- Two hose bundles leave the top of a label applicator's hood and then bend over to a moving arm. This part holds them upright and takes their pull.
- Datum: the hood top's left front corner; x to the right, y back, z up. The hood is 57 mm deep.
- The bundles rise through a window from x = 6 to 23.5 and y = 5 to 42.
- Each bundle has a stock clip whose flat eye lies in the plane x = 25, with an M3 screw at z = 15 and y = 21 or 44. The screws go in from the left.
- The hood has two 3.4 mm holes at x = 35, y = 28 and 48, for M3 screws from below.
- A rubber grommet, 14 mm across and 2 mm high, sits on the hood top at x = 47, y = 36. A single 6 mm hose rises through it and bends over the post to the arm.
- Allow 20 N of sideways pull at the clips.
- 200 a year, indoors, in full view.

The clips need an upright face at x = 25 and the hood needs a foot, so one bent sheet serves both. I take 1.5 mm stainless 304, laser-cut, bent and brushed, as it is in full view.

The upright panel is 47 mm deep and 43.5 mm high. It reaches well above the clips, so the bundles have a face beside them before they bend over. The foot turns to the right, away from the window, and is 15.5 mm wide. That leaves room for M3 clinch nuts between the bend and the free edge. At that width the foot reaches x = 40.5, but the grommet's rim starts at x = 40, so a straight edge would overlap it by 0.5 mm. The foot's free edge therefore has a notch 1.5 mm deep and 10 mm long, centred on y = 36, which clears the rim by 1 mm.

Flanges along the top and front are just as wide. They stiffen the panel and turn a rounded bend, not a cut edge, toward the bundles. The single hose on the right passes the top flange's cut edge only about 4 mm away and can sway against it, so that edge is rounded to 0.5 mm on both sides of the sheet.

A 20 N pull at 15 mm height bends the foot's 44 mm bend line with 300 N mm, about 18 MPa. All four nuts are pressed in, so every screw goes in from one side. They must be the hardened kind for stainless sheet.

The model, in CadQuery:

```python
"""Hose post. It holds both bundles upright. x is the depth, y the height, and z runs to the right.

The origin is the post's lower front left corner, 25 to the right of the hood top's left front corner and 10 behind it.
The places in the constants count from a point 3 to the left of that hood corner, 22 in front of it and 295 below it.
"""

import math

import cadquery as cq

PZ = (0, 0, 1)
CLINCH_HOLE = {3: 4.2, 4: 5.4}
SHEET, BEND_R = 1.5, 1.5
BEND = SHEET + BEND_R
SEAM = 0.2
BOX_DEPTH = 79
HOOD_TOP = 295
POST_LEFT, POST_FRONT, POST_H, POST_W = 28, 32, 43.5, 15.5
POST_SCREW_X = 38
POST_SCREW_Y = (50, 70)
HOOD_GROMMET = (50, 58)
FOOT_NOTCH = (10, 1.5)  # length and depth; it clears the grommet's rim by 1
EDGE_R = 0.5
CLIP_AT_Z = 310
CLIP_EYE = 11
LOOP_CLIP_Y = 55
WRAP_LINE = [(20, 32, 300), (20, 32, 310), (20, 32, 320), (20.5, 31, 336), (23, 26, 355), (27, 11, 376), (30, -16, 388), (30, -45, 384), (27, -68, 366), (22, -84, 338), (16, -94, 307), (8, -101, 273), (-2, -106, 237)]


def flange(a, b):
    """The bend on a tray's outer edge a to b, counter-clockwise, and the wall's plane: x along that edge, y up, z outward."""
    a, b = cq.Vector(*a), cq.Vector(*b)
    along = (b - a).normalized()
    out = along.cross(cq.Vector(PZ))
    length = (b - a).Length
    s = math.sqrt(0.5)
    bend = (
        cq.Workplane(cq.Plane(a - out * BEND + cq.Vector(0, 0, BEND), xDir=out * -1, normal=along))
        .moveTo(-BEND, 0)
        .threePointArc((-BEND * s, -BEND * s), (0, -BEND))
        .lineTo(0, -BEND_R)
        .threePointArc((-BEND_R * s, -BEND_R * s), (-BEND_R, 0))
        .close()
        .extrude(length)
    )
    return bend, cq.Plane(a, xDir=along, normal=out)


def wall(plane, x0, x1, h):
    """A wall from its bend up to h."""
    return cq.Workplane(plane).moveTo(x0, BEND).rect(x1 - x0, h - BEND, centered=False).extrude(-SHEET)


def shifted(points, by):
    return [(x + by[0], y + by[1]) for x, y in points]


CLIP_BOLTS = [(y + CLIP_EYE, CLIP_AT_Z) for y in (WRAP_LINE[0][1], LOOP_CLIP_Y)]

d = BOX_DEPTH - POST_FRONT
post = (
    cq.Workplane("XY")
    .moveTo(BEND, BEND)
    .rect(d - BEND, POST_H - 2 * BEND, centered=False)
    .extrude(SHEET)
    .cut(
        cq.Workplane("XY")
        .pushPoints(shifted(CLIP_BOLTS, (-POST_FRONT, -HOOD_TOP)))
        .circle(CLINCH_HOLE[3] / 2)
        .extrude(SHEET)
    )
)

# foot
bend, plane = flange((BEND, 0), (d, 0))
holes = (
    cq.Workplane(plane)
    .pushPoints([(y - POST_FRONT - BEND, POST_SCREW_X - POST_LEFT) for y in POST_SCREW_Y])
    .circle(CLINCH_HOLE[3] / 2)
    .extrude(-SHEET)
)
notch = (  # notch beside the grommet
    cq.Workplane(plane)
    .moveTo(HOOD_GROMMET[1] - POST_FRONT - BEND, POST_W)
    .rect(FOOT_NOTCH[0], 2 * FOOT_NOTCH[1])
    .extrude(-SHEET)
)
foot = wall(plane, 0, d - BEND, POST_W).cut(holes).cut(notch)
post = post.union(bend).union(foot)

# top
bend, plane = flange((d, POST_H), (BEND, POST_H))
top = wall(plane, 0, d - SHEET - SEAM, POST_W)
top = top.edges("|X and >Z").fillet(EDGE_R)  # the single hose can sway against this edge
post = post.union(bend).union(top)

# front
bend, plane = flange((0, POST_H - BEND), (0, BEND))
post = post.union(bend).union(wall(plane, -BEND, POST_H - BEND, POST_W))

result = post
```
